The battery hatch in an aircraft's belly is a curved plastic sheet 0.9 mm thick, and its front edge is held only by two screws 158 mm apart. In flight the air can push that edge with up to about 2 N, and it must not lift. A stiffener is to be bonded across the inside of the hatch, 7.5 mm behind those screws. The battery lies flat above it: in the middle there are 5.2 mm between hatch and battery, and 3.7 mm at 68 mm to either side. Bosses for the screws begin 75 mm from the middle. The battery's strap begins 8 mm behind the stiffener's middle plane. The hatch comes off for every battery change. 60 aircraft are built a year.

Height gives stiffness, but the battery leaves only about 5 mm, so I stand a strip of 3 mm birch plywood on edge across the hatch. It is light, bonds well to the sheet, and a laser cuts its curved foot to the hatch's shape.

The top is straight and stays 0.6 mm under the battery. That makes the strip about 4.5 mm high in the middle and 3 mm at its ends. It is 136 mm long and stops 7 mm short of the bosses.

A 15 mm strip of the bare sheet has a bending stiffness of about 2,000 N mm²; this batten has about 200,000. Under 2 N the front edge then moves by about a millimetre between the screws, where the sheet alone would gape by centimetres.

CAD program (CadQuery, mm):

```python
"""Battery batten.

Drawn in its own plane: x runs across the aircraft from its middle, y up from the wing's root chord, and z aft from the batten's middle plane.
The battery's underside is at y = -16.
In the functions for the wing's surface, x runs aft from the centre of the leading edge, y to the right and z up from the root chord.
There the hatch's front screws are at x = 44.5.
"""

import math
import cadquery as cq

PLANFORM = [
    (0, 0, 361, 58, 4.5, 0),
    (95, 9, 352, 53, 4.5, 0),
    (188, 23, 333, 42, 4.3, 0),
    (270, 43, 305, 30, 3.7, 0),
    (350, 67, 268, 21.5, 3, 0.2),
    (440, 97, 251, 16.6, 2.5, 0.6),
    (540, 132, 262, 14.4, 2.2, 1.1),
    (1000, 292, 395, 9.6, 1.5, 3.6),
]
WALL = 0.9
EDGE = 0.6  # half the thickness of the trailing edge
SNUG = WALL + 0.06
PLY = 3
BATTEN_AT = {"battery": (52, 68, -16.6), "parachute": (255, 80, -11)}  # x, half the length, top


def solve(f, lo, hi):
    """Where f, which rises from lo to hi, passes zero."""
    for _ in range(26):
        lo, hi = (lo, (lo + hi) / 2) if f((lo + hi) / 2) > 0 else ((lo + hi) / 2, hi)
    return (lo + hi) / 2


def steps(a, b, count):
    return [a + (b - a) * k / count for k in range(count + 1)]


def fair_slopes(column):
    """Slopes of a batten through one column of the planform: level at the centre line, straight along the taper."""
    widths = [b[0] - a[0] for a, b in zip(PLANFORM, PLANFORM[1:])]
    rates = [(b[column] - a[column]) / w for a, b, w in zip(PLANFORM, PLANFORM[1:], widths)]
    slopes = [0, *rates[1:], rates[-1]]
    for k in list(range(1, len(PLANFORM) - 2)) * 20:
        left, right = widths[k - 1], widths[k]
        slopes[k] = (right * (3 * rates[k - 1] - slopes[k - 1]) + left * (3 * rates[k] - slopes[k + 1])) / (2 * (left + right))
    return slopes


SLOPES = [fair_slopes(column) for column in range(6)]


def station(y):
    """Leading edge, trailing edge, thickness, camber and drop at y."""
    k = min(sum(row[0] <= abs(y) for row in PLANFORM), len(PLANFORM) - 1)
    a, b = PLANFORM[k - 1], PLANFORM[k]
    width = b[0] - a[0]
    t = (abs(y) - a[0]) / width
    return [(1 - t) ** 2 * ((1 + 2 * t) * a[c] + t * width * SLOPES[c][k - 1])
            + t * t * ((3 - 2 * t) * b[c] + (t - 1) * width * SLOPES[c][k]) for c in range(1, 6)]


def contour(s, y, face):
    """x and z on the upper (1) or lower (-1) face, at s squared of the chord: NACA four-digit thickness on a reflexed mean line."""
    nose, tail, thick, camber, drop = station(y)
    c = s * s
    half = 5 * thick * (0.2969 * s - 0.126 * c - 0.3516 * c**2 + 0.2843 * c**3 - 0.1036 * c**4) + EDGE * c
    return nose + (tail - nose) * c, face * half + (1 - c) * (camber * c * (0.85 - c) / 0.1155 - drop)


def skin_point(s, y, face, depth):
    """The same, depth under the surface."""
    x, z = contour(s, y, face)
    (x0, z0), (x1, z1) = contour(s - 1e-4, y, face), contour(s + 1e-4, y, face)
    (xa, za), (xb, zb) = contour(s, y - 0.5, face), contour(s, y + 0.5, face)
    run = face * math.hypot(x1 - x0, z1 - z0)
    out_x, out_z = (z0 - z1) / run, (x1 - x0) / run
    depth *= math.hypot(1, out_x * (xb - xa) + out_z * (zb - za))
    return x - out_x * depth, z - out_z * depth


def skin_z(x, y, face, depth):
    return skin_point(solve(lambda s: skin_point(s, y, face, depth)[0] - x, 0, 1), y, face, depth)[1]


def lower_edge(x, y):
    """How far the square-cut edge may reach toward the lower skin."""
    return max(skin_z(x + k, y, -1, SNUG) for k in (-PLY / 2, PLY / 2))


def batten(x, half, top):
    """Stands across a hatch, so that the airflow can't lift its front edge."""
    foot = [(y, lower_edge(x, y)) for y in steps(-half, half, 8)]
    return (
        cq.Workplane("XY")
        .spline(foot)
        .lineTo(half, top)
        .lineTo(-half, top)
        .close()
        .extrude(PLY / 2, both=True)
    )


result = batten(*BATTEN_AT["battery"])
```
